This is a small servo's body; 100,000 a year. Z is from the servo's underside, y from its middle. The cover joins at z 4.5 and the top case at 24.5; 2 mm screws pass at x ±7.6, y ±17.9. It must fit a 41.2×20.7 mm cut-out.

From below come a 16×18 mm motor (y −10.5, front at z 21.3, 5 mm boss, 1.6 mm hole at x 5.2), a 9.5 mm square potentiometer (y 10.15, seat at z 20.3, 4 mm bush 2 mm long, 3 mm shaft running up into the output gear, strap screws at x ±6.6), a board (top at z 3.3) and a 5.6×2.6 mm grommet at z 4.

Above stand 1.5 mm pins: y −1.05, foot z 19.8, 50 N; y −10.55, foot z 25.8, 15 N. A 16.25 mm wheel drops over the first. A gear with a 7.2 mm hollow covers the second, above the motor's pinion (top z 24.45). The output gear's 5.69 mm bore starts at z 25.55, y 10.15, and pushes sideways with 115 N.

Every axis has to hold its place against the others, so one moulding in glass-filled nylon carries them all on a 1 mm deck. It is cored from both ends, with 0.5° of draft on its outer walls.

Below the deck, a sleeve takes the motor, with 0.2 mm on the diameter for adhesive. A 1.5 mm peg enters the can's hole, so the motor fits one way only. The potentiometer seats on a ring between four ribs, with two posts for its strap. Two more ribs come down onto the board.

The second pin stands over the motor's pinion. A 6.7 mm hood bridges the pinion and is cut off at y −9.3, which lets the 16.25 mm wheel drop past. The pins are pressed 2.7 and 2.3 mm deep, 0.01 mm tight.

The output gear runs on a 5.6 mm boss. Ribs brace it up to z 24.5, so 115 N acting 2.5 mm higher bends it with about 20 MPa.

The part in build123d (millimetres):

```python
"""Middle case."""

from collections import namedtuple
from math import degrees, radians, tan
from build123d import *

CASE_L = 40.7
CASE_W = 20.0
CORNER_R = 0.8
DRAFT = 1.0
DEEP_DRAFT = 0.5
COVER_Z, SEAM_Z = 4.5, 24.5  # the two joints
SWELL = 0.1  # the middle case is this much fuller a side at its open end
MID_WALL = 1.3
LIP_H, SKIRT_T, TRAY_WALL, RIM_T, LIP_PLAY = 0.8, 0.7, 1.4, 0.85, 0.06  # stepped joints
LEAD_IN, LIP_GAP = 0.3, 0.3
SCREW_X = 7.6
SCREW_Y = 17.9
SCREW_HOLE_D = 2.3
PILOT_D = 1.7
POST_R = 2.1
RIB_T, INSIDE_R = 1.0, 0.4
Stage = namedtuple("Stage", "module pinion wheel centres angle shift backlash pinion_tip wheel_tip")
STAGE_1 = Stage(0.3, 10, 53, 9.45, 20.0, 0.4, 0.06, 3.84, 16.25)
STAGE_2 = Stage(0.35, 9, 45, 9.5, 20.0, 0.45, 0.06, 4.15, 16.2)
STAGE_4 = Stage(0.6, 11, 26, 11.2, 20.0, 0.1, 0.03, 8.1, 16.6)
FACE_1 = 1.0
FACE_2 = 1.5
WHEEL_GAP, END_PLAY, SHUT_IN_PLAY = 0.25, 0.05, 0.15  # between wheels, under each hub, and over the hubs and pins
OUT_Y = 10.15
MID_Y = OUT_Y - STAGE_4.centres
SECOND_Y = MID_Y - STAGE_2.centres
MOTOR_Y = MID_Y - STAGE_1.centres
BOARD_Z = 2.5
BOARD_T = 0.8
MOTOR_D = 16.0
MOTOR_L = 18.0
MOTOR_BOSS_D = 5.0
PEG_X = 5.2
PEG_D = 1.5
PEG_H = 1.0
DECK_T, GLUE_GAP, SLEEVE_CHAMFER = 1.0, 0.2, 0.7
BOARD_TOP = BOARD_Z + BOARD_T
DECK_Z = BOARD_TOP + MOTOR_L
DECK_TOP = DECK_Z + DECK_T
GEAR_1_Z = DECK_TOP + WHEEL_GAP
GEAR_2_Z = GEAR_1_Z + FACE_1 + WHEEL_GAP
OUT_Z = GEAR_2_Z + FACE_2 + WHEEL_GAP  # underside of the output gear and of the third gear
PINION_Z = GEAR_1_Z - 0.1
PINION_L = 2.0
PIN_D, LONG_PIN_L, SHORT_PIN_L, PIN_TOP, PIN_CHAMFER = 1.5, 15.8, 9.8, 35.6, 0.15  # needle rollers to DIN 5402
PIN_BOSS_D, SOCKET_FLOOR = 3.6, 0.9
PIN_GRIP = 0.01
RUN_PLAY = 0.02  # of the motor's shaft in its bushes, and of its boss in the deck
CRUSH_RIBS, CRUSH_W, CRUSH, CRUSH_RELIEF = 6, 0.5, 0.04, 0.12  # ribs that take up the tolerance of press fits
HOOD_D, HOOD_Z, HOOD_T, HOOD_TOP = 6.7, PINION_Z + PINION_L + WHEEL_GAP, 1.0, 28.1  # bridge over the motor pinion
HOOD_Y = MID_Y - STAGE_1.wheel_tip / 2 - 0.125  # it ends short of the first wheel, which drops straight past it
JOURNAL_D = 5.6
JOURNAL_L = 3.0
JOURNAL_TOP = OUT_Z + JOURNAL_L - END_PLAY
POT_W, POT_H, POT_BUSH_D, POT_BUSH_L, POT_SEAT_D, POT_Z = 9.5, 4.5, 4.0, 2.0, 6.6, DECK_Z - 1.0
POT_SHAFT_D = 3.0
POT_SCREW_X, POT_SCREW_L, POT_POST_D, POT_RIB_Y = 6.6, 5.0, 3.5, 3.6
STRAP_FLEX = 0.1  # the screws draw its ends down this far, onto the posts, and it clamps the potentiometer with about 125 N
POT_BACK_Z = POT_Z - POT_H
SLEEVE_Z, SLEEVE_WALL, SLEEVE_Y = 9.0, 1.1, -5.0
HOLD_DOWN_X, HOLD_DOWN_Y, HOLD_DOWN_L = 7.0, OUT_Y + POT_RIB_Y, 1.2
GROMMET_W = 5.6
GROMMET_H = 2.6
NOTCH_DRAFT = 3.0
LEAD_Z = 4.0
END_Y = CASE_L / 2 + SWELL
ON_PLANE = (Align.CENTER, Align.CENTER, Align.MIN)
UNDER_PLANE = (Align.CENTER, Align.CENTER, Align.MAX)
SCREW_PLACES = [(i * SCREW_X, j * SCREW_Y) for j in (-1, 1) for i in (-1, 1)]


def level(z):
    return Plane.XY.offset(z)


def slope(angle):
    return tan(radians(angle))


def footprint(z, inset=0.0):
    """The case's plan at height z, drawn in by inset on every side."""
    with BuildSketch(level(z)) as plan:
        RectangleRounded(CASE_W - 2 * inset, CASE_L - 2 * inset, max(CORNER_R - inset, 0.4))
    return plan.sketch


def joint_plan(z, inset, clear=0.0):
    """The plan of a lip or its rebate, which stops at the four screw posts."""
    with BuildSketch(level(z)) as plan:
        add(footprint(0, inset))
        with Locations(*SCREW_PLACES):
            Rectangle(2 * (POST_R + clear), 2 * (POST_R + clear), mode=Mode.SUBTRACT)
    return plan.sketch


def lip(z, inset):
    """The solid from which a lip is hollowed, with a lead-in round its top."""
    with BuildPart() as block:
        loft([footprint(z, inset), footprint(z + LIP_H / 2, inset), footprint(z + LIP_H, inset + LEAD_IN)], ruled=True)
        extrude(joint_plan(z, 0, LIP_GAP), LIP_H, mode=Mode.INTERSECT)
    return block.part


def roof_edges(solid):
    """The edges round the faces that look up."""
    roof = [face for face in solid.faces() if face.normal_at().Z > 0.9]
    return [edge for face in roof for edge in face.edges() if abs(edge.center().X) > 1 or abs(edge.center().Y) > CASE_L / 4]


def turned(*points):
    """Half a section through the Z axis, as (radius, height) points."""
    with BuildSketch(Plane.XZ) as half:
        with BuildLine():
            Polyline(*points, close=True)
        make_face()
    return half.sketch


def bore(diameter, mouth, end, lead_in=LEAD_IN):
    """Half the section of a hole from its chamfered mouth to its end."""
    r, way = diameter / 2, 1 if end > mouth else -1
    return turned((0, mouth), (r + lead_in, mouth), (r, mouth + way * lead_in), (r, end), (0, end))


def ribbed_seat(z, rib_d, relief_d):
    """The plan of a round seat that touches only on narrow crush ribs, one of them toward +Y."""
    step, half_rib = 360 / CRUSH_RIBS, degrees(CRUSH_W / rib_d)

    def polar(diameter, angle):
        return Vector(0, diameter / 2).rotate(Axis.Z, angle)

    edges = []
    for k in range(CRUSH_RIBS):
        edges.append(Edge.make_three_point_arc(*[polar(rib_d, k * step + side * half_rib) for side in (-1, 0, 1)]))
        edges.append(Edge.make_three_point_arc(polar(rib_d, k * step + half_rib), polar(relief_d, (k + 0.5) * step), polar(rib_d, (k + 1) * step - half_rib)))
    with BuildSketch(level(z)) as plan:
        make_face(edges)
    return plan.sketch


def about(y, section, x=0.0):
    """The solid of a half section, on the upright axis at x, y."""
    return Solid.revolve(section.face(), 360, Axis.Z).moved(Location((x, y)))


def lead_notch(way):
    """The half of the grommet's notch that lies above (1) or below (-1) the cover's joint."""
    with BuildPart() as notch:
        with BuildSketch(level(COVER_Z)):
            with Locations((0, END_Y)):
                Rectangle(GROMMET_W, 2 * (MID_WALL + 1))
        extrude(amount=LEAD_Z + way * GROMMET_H / 2 - COVER_Z, taper=NOTCH_DRAFT)
    return notch.part


def hold_down_rib(side):
    """A rib on the side wall whose stub stands on the board's edge. The cover's lip ends short of it, so the cover fits one way only."""
    with BuildPart() as rib:
        with BuildSketch(level(COVER_Z)):
            with Locations((side * (HOLD_DOWN_X + CASE_W / 2 - RIM_T / 2) / 2, HOLD_DOWN_Y)):
                Rectangle(CASE_W / 2 - RIM_T / 2 - HOLD_DOWN_X, RIB_T)
        extrude(amount=DECK_Z - COVER_Z, taper=-DEEP_DRAFT)
        with BuildSketch(level(COVER_Z)):
            with Locations((side * (HOLD_DOWN_X + HOLD_DOWN_L / 2), HOLD_DOWN_Y)):
                Rectangle(HOLD_DOWN_L, RIB_T)
        extrude(amount=BOARD_TOP - COVER_Z, taper=3 * DRAFT)
    return rib.part


def potentiometer_seat():
    """A ring to seat on, two posts for the strap, and four ribs that grip the potentiometer's sides."""
    foot, reach = POT_BACK_Z + STRAP_FLEX, CASE_W - MID_WALL
    with BuildPart() as seat:
        with BuildSketch(level(foot)):
            with Locations((0, OUT_Y)):
                with GridLocations(0, 2 * POT_RIB_Y, 1, 2):
                    Rectangle(reach, RIB_T)
                with GridLocations(2 * POT_SCREW_X, 0, 2, 1):
                    Circle(POT_POST_D / 2)
                with GridLocations(POT_SCREW_X + reach / 2, 0, 2, 1):
                    Rectangle(reach / 2 - POT_SCREW_X, POT_POST_D)
        extrude(amount=DECK_Z - foot, taper=-DEEP_DRAFT)
        with BuildSketch(Plane.XZ.offset(-OUT_Y)):
            side = [(POT_W / 2 + LEAD_IN, foot), (POT_W / 2 + CRUSH / 2, foot + 2 * LEAD_IN), ((POT_W - CRUSH) / 2, POT_Z), ((POT_W - CRUSH) / 2, DECK_Z)]
            Polygon(*side, *[(-x, z) for x, z in reversed(side)], align=None)
        extrude(amount=POT_W, both=True, mode=Mode.SUBTRACT)
        with Locations((0, OUT_Y, POT_Z)):
            Cone(POT_SEAT_D / 2, POT_SEAT_D / 2 + 0.1, DECK_Z - POT_Z, align=ON_PLANE)
    return seat.part


def middle_case_room():
    """The chambers under the deck: motor sleeve, potentiometer seat, screw holes and grommet notch."""
    depth, bore_r, seat = DECK_Z - COVER_Z, (MOTOR_D + GLUE_GAP) / 2, potentiometer_seat()
    ribs, notch = [hold_down_rib(side) for side in (-1, 1)], lead_notch(1)
    with BuildPart() as room:
        with BuildSketch(level(COVER_Z)):
            Rectangle(CASE_W + 2 * (SWELL - MID_WALL), CASE_L + 2 * (SWELL - MID_WALL))
        extrude(amount=depth, taper=DEEP_DRAFT)
        fillet(roof_edges(room.part), INSIDE_R)
        with BuildSketch(level(COVER_Z)):  # rebate for the cover's lip, which ends at the hold-down ribs
            add(joint_plan(0, RIM_T - SWELL))
            with Locations((0, HOLD_DOWN_Y)):
                Rectangle(CASE_W, CASE_L / 2, align=(Align.CENTER, Align.MIN), mode=Mode.SUBTRACT)
        extrude(amount=LIP_H + 0.1, taper=DRAFT)
        with Locations(*[(x, y, COVER_Z) for x, y in SCREW_PLACES]):
            Cone(POST_R, POST_R + depth * slope(DEEP_DRAFT), depth, align=ON_PLANE, mode=Mode.SUBTRACT)
        with BuildSketch(level(SLEEVE_Z)):  # motor sleeve
            with Locations((0, SLEEVE_Y)):
                Rectangle(CASE_W, CASE_L / 2, align=(Align.CENTER, Align.MAX))
            with Locations((0, MOTOR_Y)):
                Circle(bore_r + SLEEVE_WALL)
        extrude(amount=DECK_Z - SLEEVE_Z, taper=-DRAFT, mode=Mode.SUBTRACT)
        boss_z = PIN_TOP - LONG_PIN_L - SOCKET_FLOOR
        with Locations((0, MID_Y, boss_z)):  # boss round the long pin's socket
            Cone(PIN_BOSS_D / 2, PIN_BOSS_D / 2 + 0.1, DECK_Z - boss_z, align=ON_PLANE, mode=Mode.SUBTRACT)
        mouth_r = bore_r + (DECK_Z - SLEEVE_Z) * slope(DEEP_DRAFT)
        add(about(MOTOR_Y, turned((0, SLEEVE_Z), (mouth_r, SLEEVE_Z), (bore_r, DECK_Z - SLEEVE_CHAMFER),
                                  (bore_r - SLEEVE_CHAMFER, DECK_Z), (0, DECK_Z))))
        pilot_r = (MOTOR_BOSS_D + RUN_PLAY) / 2
        add(about(MOTOR_Y, turned((0, DECK_Z), (pilot_r + LEAD_IN, DECK_Z), (pilot_r, DECK_Z + LEAD_IN), (pilot_r, DECK_TOP),
                                  (pilot_r - 0.1, HOOD_Z), (0, HOOD_Z))))
        peg_z = DECK_Z - PEG_H
        add(about(MOTOR_Y, turned((0, peg_z), (PEG_D / 2 - LEAD_IN, peg_z), (PEG_D / 2, peg_z + LEAD_IN), (PEG_D / 2, DECK_Z), (0, DECK_Z)), PEG_X),
            mode=Mode.SUBTRACT)
        add([seat, *ribs], mode=Mode.SUBTRACT)
        mouth_z, tip_z = POT_BACK_Z + STRAP_FLEX, POT_BACK_Z + POT_SCREW_L + 0.3
        for side in (-1, 1):
            add(about(OUT_Y, turned((0, mouth_z), (PILOT_D / 2 + 0.15, mouth_z), (PILOT_D / 2, mouth_z + LEAD_IN), (PILOT_D / 2 - 0.05, tip_z), (0, tip_z)),
                      side * POT_SCREW_X))
        bush_top, shaft_r = POT_Z + POT_BUSH_L + SHUT_IN_PLAY, POT_SHAFT_D / 2 + WHEEL_GAP
        extrude(Pos(0, OUT_Y) * ribbed_seat(POT_Z, POT_BUSH_D - CRUSH, POT_BUSH_D + CRUSH_RELIEF), bush_top - POT_Z, dir=(0, 0, 1))
        add(about(OUT_Y, turned((0, POT_Z), (POT_BUSH_D / 2 + LEAD_IN, POT_Z), (shaft_r + 0.1, POT_Z + 2 * LEAD_IN), (shaft_r, JOURNAL_TOP), (0, JOURNAL_TOP))))
        half = (SEAM_Z - COVER_Z) / 2
        with Locations(*[(x, y, COVER_Z) for x, y in SCREW_PLACES]):
            Cone(SCREW_HOLE_D / 2 + half * slope(DEEP_DRAFT), SCREW_HOLE_D / 2, half, align=ON_PLANE)
        add(notch)
    return room.part


room, half = middle_case_room(), (SEAM_Z - COVER_Z) / 2
top_lip, ribs = lip(SEAM_Z, SKIRT_T + LIP_PLAY), [hold_down_rib(side) for side in (-1, 1)]
with BuildPart() as hood:  # carries the short pin, and is open toward the first gear
    with Locations((0, SECOND_Y, DECK_TOP)):
        Cylinder(HOOD_D / 2, HOOD_Z + HOOD_T - DECK_TOP, align=ON_PLANE)
    with Locations((0, SECOND_Y, HOOD_Z)):
        Cone(PIN_BOSS_D / 2 + 0.06, PIN_BOSS_D / 2, HOOD_TOP - HOOD_Z, align=ON_PLANE)
    split(bisect_by=Plane.XZ.offset(-HOOD_Y), keep=Keep.TOP)
with BuildPart() as case:
    extrude(footprint(COVER_Z, -SWELL), SEAM_Z - COVER_Z, taper=DEEP_DRAFT)
    add(top_lip)  # locates the top case
    with BuildSketch(level(SEAM_Z + LIP_H)):  # tray for the first two wheels
        Rectangle(CASE_W - 2 * TRAY_WALL, CASE_L - 2 * TRAY_WALL)
        with Locations(*SCREW_PLACES):
            Circle(POST_R, mode=Mode.SUBTRACT)
    extrude(amount=DECK_TOP - SEAM_Z - LIP_H, taper=DEEP_DRAFT, mode=Mode.SUBTRACT)
    add(hood.part)
    add(about(OUT_Y, turned((0, DECK_TOP), (JOURNAL_D / 2 + 0.03, DECK_TOP), (JOURNAL_D / 2, OUT_Z), (JOURNAL_D / 2, JOURNAL_TOP - LEAD_IN),
                            (JOURNAL_D / 2 - LEAD_IN, JOURNAL_TOP), (0, JOURNAL_TOP))))
    with BuildSketch(level(DECK_TOP)):  # ribs that brace the boss
        with Locations((0, OUT_Y)):
            Rectangle(CASE_W - TRAY_WALL, RIB_T)
            Rectangle(RIB_T, (CASE_L - TRAY_WALL) / 2 - OUT_Y, align=(Align.CENTER, Align.MIN))
    extrude(amount=SEAM_Z - DECK_TOP)
    with Locations((0, MID_Y, DECK_TOP)):  # thrust pad under the first gear
        Cylinder(PIN_BOSS_D / 2, WHEEL_GAP - END_PLAY, align=ON_PLANE)
    add(about(MID_Y, bore(PIN_D - PIN_GRIP, GEAR_1_Z - END_PLAY, PIN_TOP - LONG_PIN_L, PIN_CHAMFER)), mode=Mode.SUBTRACT)
    add(about(SECOND_Y, bore(PIN_D - PIN_GRIP, HOOD_TOP, PIN_TOP - SHORT_PIN_L, PIN_CHAMFER)), mode=Mode.SUBTRACT)
    with Locations(*[(x, y, SEAM_Z) for x, y in SCREW_PLACES]):
        Cone(SCREW_HOLE_D / 2, SCREW_HOLE_D / 2 + half * slope(DEEP_DRAFT), half, align=UNDER_PLANE, mode=Mode.SUBTRACT)
    add(room, mode=Mode.SUBTRACT)
    add(ribs)

result = case.part
```
